The last piece of a robot arm carries the tool and hangs on a force sensor. Depths are from the tool face, angles from the connector.
- Tool: ISO 9409-1-50-4-M6, pin hole at 0°; tools change often.
- Sensor: 58.9 mm flange, face at 25.4 mm, six M3x8 screws on a 51 mm circle from 30° in steps of 60°, notch for wires at 0°.
- Fixed mount behind it: 72 mm across from 38.4 to 45.4 mm, then a wider shoulder. No contact; all load goes through the sensor.
- A lip seal lies in a 59 mm bore from 33.8 to 37.8 mm, and touches it between 36 and 37 mm.
- Circuit board, 39.6 mm across, seat at 12.9 mm, two M2 screws on a 34 mm circle at 90° and 270°, solder beneath.
- Connector: M8 x 0.5, 5 mm stud, 10.6 mm seal, at 0°, 30 mm deep.
- Outside: at most 76 mm.
- Load: 5 kg, 28 N m. 4,000 a year.

Nearly every interface is round and on one axis, so the flange is turned from 6061-T6 bar, 75 mm across, then milled, tapped in a jig and anodised. Often-used M6 threads would wear in aluminium; the four holes are tapped M8 x 1 for steel inserts, 8 mm long.

From behind, the room steps inward: 59 mm for sensor and seal, 40.6 mm for the board, and a relief 3 mm deep under its solder. 3.7 mm of metal remains below the tool face's recess. A thin skirt reaches back over the mount with 0.3 mm of air all round, which hides the seal and touches nothing.

At 28 N m of tilt the most loaded sensor screw sees about 2 × 28 / (6 × 0.0255) = 370 N. The connector sits on a milled flat, 34 mm from the axis, where the wall is 4.5 mm thick. A 9 mm slot leads its wires to the board.

The part in build123d (millimetres):

```python
"""Tool flange. z runs out toward the tool face, which lies at z = 53.4, so a depth in the brief is 53.4 - z; x points to the connector."""

from functools import cache
from build123d import *

class Sizes:
    def __init__(self, **sizes):
        self.__dict__.update(sizes)


TOOL_REACH = 99.6
PILOT_PLAY = 0.02
GLUE_PLAY = 0.02
METRIC = {
    2: Sizes(pitch=0.4, clear=2.4, head=3.8, key=1.5),
    3: Sizes(pitch=0.5, clear=3.4, head=5.5, key=2.5, sunk=6.72, bore=6),
    4: Sizes(pitch=0.7, clear=4.5, head=7, key=3, sunk=8.96, bore=7.5),
    6: Sizes(pitch=1, clear=6.6, head=10, key=5, bore=11),
    8: Sizes(pitch=1.25, clear=8.5, head=13, key=6),
}
BAND_WALL = 1
SLIDE_WALL = 0.5
BAND_PROUD = 0.5
SEAM_GAP = 0.5


def coupling(**sizes):
    p = Sizes(**sizes)
    p.skin_r = p.r - BAND_PROUD
    p.spigot_r = p.bore_r - p.play
    p.lip_r = p.r - BAND_WALL - SLIDE_WALL
    p.track = p.lap + 0.3  # of the next piece, turned to the lip's size: the band presses the slide ring on both
    p.band = p.lip + p.lap
    p.angles = [(k + 0.5) * 360 / p.count for k in range(p.count)]
    return p


SMALL_PORT = coupling(name="Small", r=38, bore_r=33.5, play=PILOT_PLAY, lip=8, lap=1.8, screw=3, length=8, count=8, screw_at=3.9)
TURN_GAP = 2  # over the stator's end turns
PRELOAD_HEIGHT, CLUTCH_HEIGHT = 2, 5  # of the wave springs as fitted
NOSE_SEAL_WALL = 3
NOSE_RELIEF = 0.8
CARRIER_SPIGOT = Sizes(wall=1.5, height=2.5, rim_play=0.2)
CARRIER_WEB = Sizes(thick=1.2, gap=1.5)  # between the preload spring and the motor seal; gap: round the rotor shaft
SLEEVE_LENGTH = 4.5
THRUST_THICK = 1
LINING_THICK = 1
STAR_THICK = 1.5
STAR_BITE = 2
STAR_GAP = 1
CLIP_HEIGHT, CLIP_EDGE = 1.2, 2  # the thicker circlip, and the shaft beyond its groove
RING_THICK = 2
READ_GAP = 0.6
READER = (6, 8, 1.9)
BOARD_THICK = 1.6
BOARD_STANDOFF = 12
GUARD_THICK = 1.5
TUBE_BEARING = Sizes(width=4, flange=0.8, seat_play=0.05)
BOARD_DOWEL = Sizes(d=3, length=8, proud=2, drilled=6.7, hole=3.05, slot=3.8, post=6, inward=1)  # two, each in a widened post; the board takes the first in a hole, the second in a slot
PIN = Sizes(d=8, play=0.03, length=10.5, hollow=6, hollow_depth=6.5, head_d=3, head=6, stroke=3, floor=1, guide_r=6, vent=2)
XT30 = Sizes(poles=2, pitch=5, hole=1.8, size=(5.2, 10.2), height=16.5)  # AMASS
NANO_FIT = Sizes(poles=2, pitch=2.5, hole=1.2, size=(6.4, 6), height=16)  # Molex
POWER_PLUG_AT = -3.5  # beside the signal plug; each finished lead has a plug that is slim enough to pass the bare cable tube


def joint_size(**sizes):
    """A joint's frame: z runs along its axis from the output to the cap, and x out through the neck. The levels follow from the parts' heights."""
    s = Sizes(**sizes)
    s.r = s.port.r
    s.carrier_r = s.gear_r - CARRIER_SPIGOT.rim_play
    s.seat_r = s.stator_r + GLUE_PLAY
    s.star_r = s.pin_r - PIN.d / 2 + STAR_BITE
    s.z_gear = -s.seam
    s.z_mouth = s.z_gear + SEAM_GAP
    s.z_ring = s.z_gear + s.spline_h
    s.z_carrier = s.z_ring + s.ring_h + s.brim_h
    s.z_shelf = s.z_carrier + s.carrier_h
    s.z_stator = s.z_shelf + s.shelf_h
    s.z_ceiling = s.z_stator + s.stack + s.end_turn + TURN_GAP
    s.z_wall = s.z_ceiling + s.wall
    s.z_front = s.z_shelf - s.bearing_h
    s.z_preload = s.z_front - PRELOAD_HEIGHT
    s.z_motor_seal = s.z_preload - CARRIER_WEB.thick
    s.z_sleeve = s.z_wall - 0.5
    s.z_rear = s.z_sleeve - s.bearing_h
    s.z_wave = s.z_sleeve + SLEEVE_LENGTH + THRUST_THICK
    s.z_lining = s.z_wave + CLUTCH_HEIGHT + THRUST_THICK
    s.z_star = s.z_lining + LINING_THICK
    s.z_clip = s.z_star + STAR_THICK + LINING_THICK + THRUST_THICK
    s.z_guide = s.z_star - STAR_GAP
    s.z_pin = s.z_guide - PIN.length
    s.z_encoder = s.z_clip + CLIP_HEIGHT + CLIP_EDGE
    s.z_board = s.z_encoder + RING_THICK + READ_GAP + READER[2]
    s.z_parts = s.z_board + BOARD_THICK
    s.z_output_encoder = s.z_parts + READER[2] + READ_GAP
    s.z_guard = s.z_parts + BOARD_STANDOFF
    s.z_standoff = s.z_guard + GUARD_THICK
    s.z_tube_bearing = s.z_standoff + TUBE_BEARING.flange - TUBE_BEARING.width
    s.z_nose_seal = s.z_gear - 1 - s.seal_h
    s.z_track = s.z_nose_seal + 0.5
    s.z_nose = s.z_track - s.nose.cone
    s.z_relief = s.z_nose - NOSE_RELIEF
    s.track_r = s.nose.r - s.nose.under
    s.nose_seal_r = s.nose.r + NOSE_SEAL_WALL
    s.z_boss = s.z_gear - s.port.lip - s.boss_h
    s.z_tube = s.z_boss + 1.5
    s.tube_length = s.z_standoff + 1.5 - s.z_tube
    s.way_r = s.tube_r - s.tube_wall
    s.board_hole_r = s.tube_r + 1
    s.gear_angles = [s.gear_start + k * 360 / s.gear_count for k in range(s.gear_count)]
    s.output_angles = [k * 360 / s.output_count for k in range(s.output_count)]
    s.post_angles = list(s.posts)
    s.dowel_r = s.post_r - BOARD_DOWEL.inward
    s.dowel_angles = [angle + s.dowel_turn for angle in s.dowel_posts]
    s.plug_h = s.neck_plug.height
    s.neck_socket = Sizes(plug=s.neck_plug, angle=0, r=s.plug_r, beside=POWER_PLUG_AT)
    s.shaft_socket = Sizes(plug=s.shaft_plug, angle=s.shaft_plug_angle, r=s.plug_r + s.shaft_plug_shift[0], beside=POWER_PLUG_AT + s.shaft_plug_shift[1])
    s.sockets = (s.neck_socket, s.shaft_socket)
    return s


SMALL = joint_size(
    name="Small", port=SMALL_PORT, seam=46.2, neck=53.5, crotch=4,
    rim=26.5, slant=21, top=57, tilt=2, taper=3, corner=8, bead=4.5, cap_pad=Sizes(width=12, top=35, proud=1), post_r=29, posts={45: 8, 180: 8, 315: 8},
    # strain wave gear unit, size 14
    gear_r=35, gear_circle=32, race_r=28, output_circle=22, spline_r=26, flex_r=18, spline_h=7, ring_h=11, brim_h=2, cam_r=8, cam_h=9, cam_press=0.02,
    gear_screw=20, gear_count=8, gear_start=22.5, output_screw=16, output_count=8,
    # housing, carrier and output flange
    wall=3, shelf_h=5, hub_r=15.5, hub_hole_r=11.2, post_d=6, dowel_posts=(180, 45), dowel_turn=12.5, lead_r=19.6, lead_slot=11, sink_r=23.5, sink=(4, 7), carrier_h=2, collar_h=1.5, head_room=4.4, boss_h=4.5, rib_angles=(90, 180, 270),
    # frameless motor, rotor shaft, bearings 6803 and seals
    stator_r=25, gap_r=15, stack=14, end_turn=4.5, magnet_r=10, shaft_r=8.5, tail_r=7.5, hollow_r=6.5, bearing_r=13, split_r=9.95, bearing_h=5, seal_wall=3, seal_h=3, tube_r=6, tube_wall=2, journal_r=5,
    nose=Sizes(r=8, under=0.05, tip_r=7, cone=2),  # DIN 3760 lead-in for a 16 mm seal; the track lies low in its h11, so that the wave generator passes clear of it
    tube_bearing=Sizes(name="F6700", r=7.5, flange_r=8.25),
    preload=Sizes(inner_r=10.3, outer_r=12.1, strip=0.35, turns=2, height=PRELOAD_HEIGHT, free=3.1, newtons=80), clutch=Sizes(inner_r=8.8, outer_r=11.3, strip=0.2, turns=4, height=CLUTCH_HEIGHT, free=8.2, newtons=42),
    # brake, encoders and board, with wire of AWG 20; power comes in by a Nano-Fit ahead of the fuse and goes on by an XT30, so that the two leads can't change places
    pin_r=21, lining_r=11.5, star_arm=(3.5, 2.2), flat=7.7, clip_h=1, groove_r=8.1, encoder_r=14.5, board_r=33.5, guard_r=15, notch_r=29, notch_w=9, wire_r=31.4, hub_screw_angle=180,
    plug_r=21, shaft_plug_angle=214, brake_plug_angle=130, signal_at=3.5, wire=1.6,
    neck_plug=NANO_FIT, shaft_plug=XT30, shaft_plug_shift=(5.5, 2), motor_plug=Sizes(poles=3, pitch=2.5, hole=1.2, size=(6.4, 8.5)))
TOOL_LENGTH = TOOL_REACH - SMALL.seam
TOOL_FACE = Sizes(rim_r=31.5, rim=6.5, recess_r=15.75, recess=6.2, circle_r=25, screw=6, angles=(45, 135, 225, 315), pin=6, pin_depth=6.2, pin_mouth=6.8, bevel=2.5)  # ISO 9409-1-50-4-M6
INSERT = Sizes(thread=8, pitch=1, length=8, mouth=9.4)
MOUNT_DEPTH = 11.9
MOUNT_FLOOR = 3.1
MOUNT_R = 36
SENSOR_GAP = 0.3  # all round between mount and flange, so that the load passes through the sensor alone
SENSOR = Sizes(r=22, h=13, flange_r=29.45, flange=3, bore_r=10, foot_circle=16, foot_angles=(45, 135, 225, 315), circle=25.5, angles=(30, 90, 150, 210, 270, 330), notch=11, tapped=6)
Z_SENSOR = MOUNT_DEPTH + MOUNT_FLOOR
Z_SENSOR_TOP = Z_SENSOR + SENSOR.h
Z_SKIRT = SMALL_PORT.lip + SENSOR_GAP
Z_SHOULDER = Z_SENSOR + SENSOR_GAP
TOOL_BORE_R, TOOL_POCKET_R, TOOL_RELIEF_R, TOOL_RELIEF, TOOL_SLOT, TOOL_SLOT_DEPTH = 29.5, 20.3, 14, 3, 9, 9
TOOL_BOARD = Sizes(z=40.5, r=19.8, screw=2, screw_length=5, tapped=4.2, circle=17, angles=(90, 270))
TOOL_SOCKET = Sizes(z=TOOL_LENGTH - 30, flat=34, width=12, thread=8, pitch=0.5, stud=5, cap_r=5, cap=12, collar_r=4.4, collar=0.6, seal_r=5.3, seal=0.75, knurl=(2, 6), flutes=24)
UP = (Align.CENTER, Align.CENTER, Align.MIN)
DOWN = (Align.CENTER, Align.CENTER, Align.MAX)
OUTWARD = Rot(0, 90, 0)
OVER = Rot(180, 0, 0)


def chamfered(points):
    """The corners of a closed outline, where a third number is a chamfer."""
    corners = []
    for before, point, after in zip(points[-1:] + points[:-1], points, points[1:] + points[:1]):
        here = Vector(*point[:2])
        spots = [here + (Vector(*end[:2]) - here).normalized() * point[2] for end in (before, after)] if len(point) == 3 else [here]
        corners += [(spot.X, spot.Y) for spot in spots]
    return corners


def outline(points):
    """A closed sketch through the points, where a third number is a corner radius."""
    with BuildSketch(mode=Mode.PRIVATE) as sketch:
        Polygon(*[point[:2] for point in points], align=None)
        for x, y, radius in (point for point in points if len(point) == 3):
            fillet(sketch.vertices().sort_by_distance((x, y, 0))[0], radius)
    face = sketch.face()
    return face if face.normal_at().Z > 0 else -face


def cast_round(points):
    """A body of revolution about z through (r, z) points with corner radii."""
    with BuildPart(mode=Mode.PRIVATE) as body:
        revolve(Plane.XZ * outline(points), Axis.Z)
    return body.part


def turned(points):
    """A body of revolution about z through (r, z) points with chamfers."""
    return cast_round(chamfered(points))


def around(r, angles, z=0):
    """Places on a circle, each with its x pointing outward."""
    return [Rot(0, 0, angle) * Pos(r, 0, z) for angle in angles]


@cache
def blind(d, depth):
    """A drilled hole from z = 0 down, ending in the drill's point."""
    return turned([(0, 1), (d / 2, 1), (d / 2, -depth), (0, -depth - 0.3 * d)])


@cache
def tapped(d, depth, pitch=None):
    """A blind thread from z = 0 down, with the drilled room under it."""
    pitch = pitch or METRIC[d].pitch
    core, floor = (d - pitch) / 2, -depth - 2 * pitch
    return turned([(0, 1), (d / 2, 1), (d / 2, -depth), (core, -depth), (core, floor), (0, floor - 0.6 * core)])


def copies(shape, places):
    return [place * shape for place in places]


def tool_sections():
    """The tool flange's outside with the room for the sensor, as one outline."""
    f, r, top = TOOL_FACE, SMALL_PORT.skin_r, TOOL_LENGTH
    return [(0, TOOL_BOARD.z + TOOL_RELIEF), (TOOL_RELIEF_R, TOOL_BOARD.z + TOOL_RELIEF), (TOOL_RELIEF_R, TOOL_BOARD.z), (TOOL_POCKET_R, TOOL_BOARD.z), (TOOL_POCKET_R, Z_SENSOR_TOP), (TOOL_BORE_R, Z_SENSOR_TOP), (TOOL_BORE_R, Z_SHOULDER, 0.6),
            (MOUNT_R + SENSOR_GAP, Z_SHOULDER), (MOUNT_R + SENSOR_GAP, Z_SKIRT, 0.3), (r, Z_SKIRT), (r, top - f.rim, f.bevel), (f.rim_r, top - f.rim), (f.rim_r, top, 0.6), (f.recess_r, top, 0.6), (f.recess_r, top - f.recess), (0, top - f.recess)]


f = TOOL_FACE
with BuildPart() as flange:
    add(turned(tool_sections()))
    add(copies(tapped(INSERT.thread, INSERT.length + 1.5, INSERT.pitch), around(f.circle_r, f.angles, TOOL_LENGTH)), mode=Mode.SUBTRACT)
    add(Pos(f.circle_r, 0, TOOL_LENGTH) * blind(f.pin, f.pin_depth + 0.6), mode=Mode.SUBTRACT)
    for mouth, angles in ((INSERT.mouth, f.angles), (f.pin_mouth, [0])):
        with Locations(around(f.circle_r, angles, TOOL_LENGTH)):
            Cone(0, mouth / 2, mouth / 2, align=DOWN, mode=Mode.SUBTRACT)
    add(copies(tapped(3, SENSOR.tapped), [place * OVER for place in around(SENSOR.circle, SENSOR.angles, Z_SENSOR_TOP)]), mode=Mode.SUBTRACT)
    add(copies(tapped(TOOL_BOARD.screw, TOOL_BOARD.tapped), [place * OVER for place in around(TOOL_BOARD.circle, TOOL_BOARD.angles, TOOL_BOARD.z)]), mode=Mode.SUBTRACT)
    with BuildSketch(Plane.XY.offset(Z_SENSOR_TOP)):  # the way for the connector's wires
        with Locations((TOOL_BORE_R - 0.5, 0)):
            SlotOverall(TOOL_BORE_R - TOOL_RELIEF_R, TOOL_SLOT, align=(Align.MAX, Align.CENTER))
    extrude(amount=TOOL_SLOT_DEPTH, mode=Mode.SUBTRACT)
    with Locations(Pos(TOOL_SOCKET.flat, 0, TOOL_SOCKET.z) * OUTWARD):
        Box(TOOL_SOCKET.width, 2 * SMALL.r, 10, align=UP, mode=Mode.SUBTRACT)
        Cylinder(TOOL_SOCKET.thread / 2, TOOL_SOCKET.flat - TOOL_BORE_R + 1, align=DOWN, mode=Mode.SUBTRACT)

result = flange.part
```
